- Rear support of a small two-wheeled toy robot. It catches the robot when it rocks back, and slides on hard indoor floors in any direction.
- Datum: the centre of a 2.4 mm hole in the robot's 1.6 mm thick plastic floor. The floor's underside is 7 mm above the ground there.
- A tapping screw, 2.2 x 6.5 mm, comes down through that hole.
- The wheel axle is 39.6 mm ahead. On level ground the part must stay clear, so that the wheels keep their load, yet it must touch before the robot has pitched back 1°.
- Room: the battery door's recess begins 5.9 mm ahead of the datum, and the floor ends 4.4 mm behind it.
- Load: up to the robot's whole weight, 3.6 N.
- 60,000 a year, one per robot.

Touching within 1° at 39.6 mm allows a gap of 0.69 mm at most. I take 0.6, which makes the part 6.4 mm high under a floor 7 mm up.

It slides both ways and sideways, so the lower end is a half ball of 8.4 mm diameter with no edge to catch. Acetal slides well without grease. Above the ball the sides widen by 2° to a flat top that bears on the floor.

The screw reaches 4.9 mm into a blind hole 5.5 mm deep. That leaves 0.9 mm of plastic under the hole, so the running face stays closed.

It is injection moulded and parted at the flat top. The dome lies in one half of the mould, and the pin for the screw hole pulls out the other way.

CAD program (CadQuery, mm):

```python
"""Skid. The origin is the lowest point of its ball, on the axis of the floor's hole and 6.4 mm below the floor's underside; z points up."""

from math import radians, sqrt, tan
import cadquery as cq

RIB_DRAFT = 0.6  # on ribs, bosses and bores
SMALL_PILOT = 1.76
FLOOR_Z = 7
SKID_D = 8.4
SKID_LIFT = 0.6

r = SKID_D / 2
top = FLOOR_Z - SKID_LIFT
tip = 0.9
pilot_r = (SMALL_PILOT + 0.06) / 2

skid = (
    cq.Workplane("XZ")
    .moveTo(0, 0)
    .threePointArc((r * sqrt(0.5), r - r * sqrt(0.5)), (r, r))
    .lineTo(r + (top - r) * tan(radians(2)), top)
    .lineTo(pilot_r, top)
    .lineTo(pilot_r - (top - tip) * tan(radians(RIB_DRAFT)), tip)
    .lineTo(0, tip)
    .close()
    .revolve(360, (0, 0), (0, 1))
)

result = skid
```
